In a robot arm's largest joints a bare motor is built onto the back of a reducer, and this part holds its stator and the rear bearing of its rotor; 40 are needed a year. Measured back from the reducer's rear face, there is a spigot of 189.96 mm, 3 mm long, with six M8 threads on a 224.5 mm circle, then the stator, 190 mm across, from 5 to 53 mm, the bearing, 78 × 10 mm, from 64 mm, and a 32 N m brake that stands at 77 mm on three M5 screws on a 125 mm circle. The rotor runs 0.6 mm from the stator, whose leads leave sideways behind it through a socket with a 9 mm neck that stands out 16 mm, and all of the drive behind the reducer's 295 mm flange must pass a 245 mm hole.

A 0.6 mm air gap leaves little room for error, so stator and bearing must share one axis. One 190 mm bore takes both the reducer's spigot and the stator, and the bearing seat is turned from the same side in the same chucking.

The stator stops against a 3 mm step at 53 mm. The bearing goes in from the front against a 3 mm lip in the rear wall. That wall is 13 mm thick, enough for the seat and for the brake's M5 threads, which hold 32 N m with about 170 N each.

The barrel is 204 mm across, a 7 mm wall. With the socket on it, it stays inside the 244 mm flange, so all of the drive behind the reducer's flange passes the hole. The flange is 12 mm thick. A 9 mm hole at 58.5 mm opens into the free space behind the winding.

It is turned from 6061-T6 bar, which also leads the motor's heat away.

CAD program (OpenSCAD, mm):

```openscad
// Large motor housing.

$fn = 96;

eps = 0.01;

// Reducer
body = 245;

// Frameless servo motor
stator = 190;
stack = 48;
barrel_d = 204;
screw = 8;
small = 5;
bearing = [78, 10];  // outer diameter, width
brake = 140;
lead_hole = 9;

MOTOR_LEAD = 5;
LEAD_ANGLE = 180;
TIGHT = 0.006;
CLEAR = 9;  // for the M8 motor screws

// From the reducer's back: end of the rotor, start of the bearing, end of the housing.
rotor = MOTOR_LEAD + stack;
seat = rotor + lead_hole + 2;
end = seat + bearing[1] + 3;

// The stator's leads leave through the middle of the room behind it.
lead_z = (rotor + seat) / 2;

flange = body / 2 - 0.5;
barrel = barrel_d / 2;
bore = stator / 2;
race = bearing[0] / 2 - TIGHT;

function ring(count, d, start = 0) =
    [for (k = [0 : count - 1]) d / 2 * [cos(start + 360 * k / count), sin(start + 360 * k / count)]];

motor_circle = ring(6, (body + barrel_d) / 2, 30);
brake_circle = ring(3, brake - 3 * small);

module drill(points, d, z0, z1) {
    for (p = points)
        translate([p[0], p[1], z0 - eps])
            cylinder(d = d, h = z1 - z0 + 2 * eps);
}

// z runs back from the reducer's rear face.
module motor_housing() {
    difference() {
        rotate_extrude($fn = 192)
            polygon([
                [bore + 0.5, 0], [flange, 0], [flange, 1.5 * screw], [barrel, 1.5 * screw],
                [barrel, end - 3], [barrel - 3, end], [race - 2, end], [race - 2, end - 3],
                [race, end - 3], [race, seat + 0.5], [race + 0.5, seat], [bore - 3, seat],
                [bore - 3, rotor], [bore, rotor], [bore, 0.5]
            ]);
        drill(motor_circle, CLEAR, 0, 1.5 * screw);
        drill(brake_circle, small, seat, end);
        rotate([0, 0, LEAD_ANGLE])
            translate([0, 0, lead_z])
                rotate([0, 90, 0])
                    cylinder(d = lead_hole, h = barrel + 1);
    }
}

motor_housing();
```
